- Overflow of an open chiller bath: surplus liquid must leave by it before it reaches the rim and the electrics.
- Needed: 2,000 a year.
- Datum: top face of the tank floor. The rim is 198 mm up.
- The bath is 441 cm²; its fittings take up 0.33 L. It must hold at least 8 L.
- The floor is 1 mm stainless sheet with a 12.2 mm hole, 23 mm from the front wall to its centre. The joint is permanent and watertight.
- The cooling coil fills the first 14 mm from the front wall. A flask is lowered from 31 mm onward.
- Below the floor come foam and a shelf with a 14 mm hole; its underside is 22.2 mm down. A hose of 10 mm bore is pushed on from beneath and leads out under the cabinet.
- Water, or its mix with ethanol or glycol, -20 to +20 °C, no pressure.

An overflow needs only an open end at the right height, so this is a length of stock tube, 12 mm outside with 1 mm wall, sawn square at both ends. In stainless 304 it welds to the floor and bears the coolant.

The upper end stands 190 mm above the floor. The bath then holds 441 cm² × 19 cm = 8.38 L, less 0.33 L, or 8.05 L, and the level has 8 mm left to the rim. How fast a sudden overfill drains is to be tested.

The pipe goes on 45 mm below the floor. That leaves 22.8 mm under the shelf, room for 20 mm of hose. The end has no bead: the hose is already stretched from 10 to 12 mm, and a full pipe presses with only 1,070 × 9.81 × 0.235 = 2.5 kPa.

At 12 mm across it stands 3 mm behind the coil and 2 mm clear of the flask's path.

The model, in OpenSCAD:

```openscad
// Standpipe.

$fn = 96;

TANK_H = 198;
OVERFLOW_H = TANK_H - 8;
HOSE_BORE = 10;
STEM_D = 12;
SPIGOT_L = 45;

// A round body from its [radius, z] profile.
module turned(profile) {
    rotate_extrude()
        polygon(profile);
}

outside = [[STEM_D / 2, -SPIGOT_L], [STEM_D / 2, OVERFLOW_H]];
bore = HOSE_BORE;

turned(concat(
    [[bore / 2, -SPIGOT_L]],
    outside,
    [[bore / 2, OVERFLOW_H]]
));
```
